So that a caulking gun can hang from a wrist or a hook, a loop is needed at the foot of its grip. It passes through two 2 mm holes in line, in the side walls of a hollow grip 20 mm wide. The grip's metal reaches about 9 mm below and behind the holes, and the loop must swing past it. A webbing strap, 10 mm wide and 1 mm thick, runs through the loop. Gun and full cartridge weigh about 1 kg. The loop goes on last but for the strap, at the bench, on 200,000 guns a year that are used in all weathers.

I bend one piece of 1.5 mm wire into a D. Its straight side passes through both holes and acts as the hinge, so no pin is needed. The round side has a 14 mm radius and leaves 15.7 mm clear from the hinge line, enough for the grip's foot and the strap.

The two ends meet in the middle of the straight side with a 0.2 mm gap. Once closed, the gap is hidden between the grip's walls, where it can't catch the strap or a hand. Corners of 2.5 mm radius start 1.5 mm outside each wall, so the ring swings freely but can't wander far sideways.

With 10 N hanging on it, each wall carries 5 N, 10 mm from the ring's middle. That is at most 50 N mm, or 150 MPa, at the bottom of the loop. C45 wire has ample strength for this, and its spring helps the ring to stay closed. It is zinc plated against rain.

The part in FreeCAD (millimetres):

```python
"""Ring, closed. The origin is the middle of the hinge line, which lies along X.

It is drawn upside down: the round side, which hangs below the holes when the gun is upright, points to +Z.
"""

import math

import FreeCAD as App
import Part
from FreeCAD import Vector

RING_WIRE = 1.5
RING_R = 14
RING_CORNER = 2.5
RING_GAP = 0.2

# Centre line
start = Vector(RING_GAP / 2, 0, 0)
right_low = Vector(RING_R - RING_CORNER, 0, 0)
right_high = Vector(RING_R, 0, RING_CORNER)
top = Vector(0, 0, RING_CORNER + RING_R)
left_high = Vector(-RING_R, 0, RING_CORNER)
left_low = Vector(-(RING_R - RING_CORNER), 0, 0)
end = Vector(-RING_GAP / 2, 0, 0)

# Middle of the corner arcs
d = RING_CORNER * math.sqrt(0.5)
right_mid = Vector(RING_R - RING_CORNER + d, 0, RING_CORNER - d)
left_mid = Vector(-(RING_R - RING_CORNER + d), 0, RING_CORNER - d)

path = Part.Wire([
    Part.LineSegment(start, right_low).toShape(),
    Part.Arc(right_low, right_mid, right_high).toShape(),
    Part.Arc(right_high, top, left_high).toShape(),
    Part.Arc(left_high, left_mid, left_low).toShape(),
    Part.LineSegment(left_low, end).toShape(),
])

profile = Part.Wire([Part.Circle(start, Vector(1, 0, 0), RING_WIRE / 2).toShape()])

result = path.makePipeShell([profile], True, False)
Part.show(result)
```
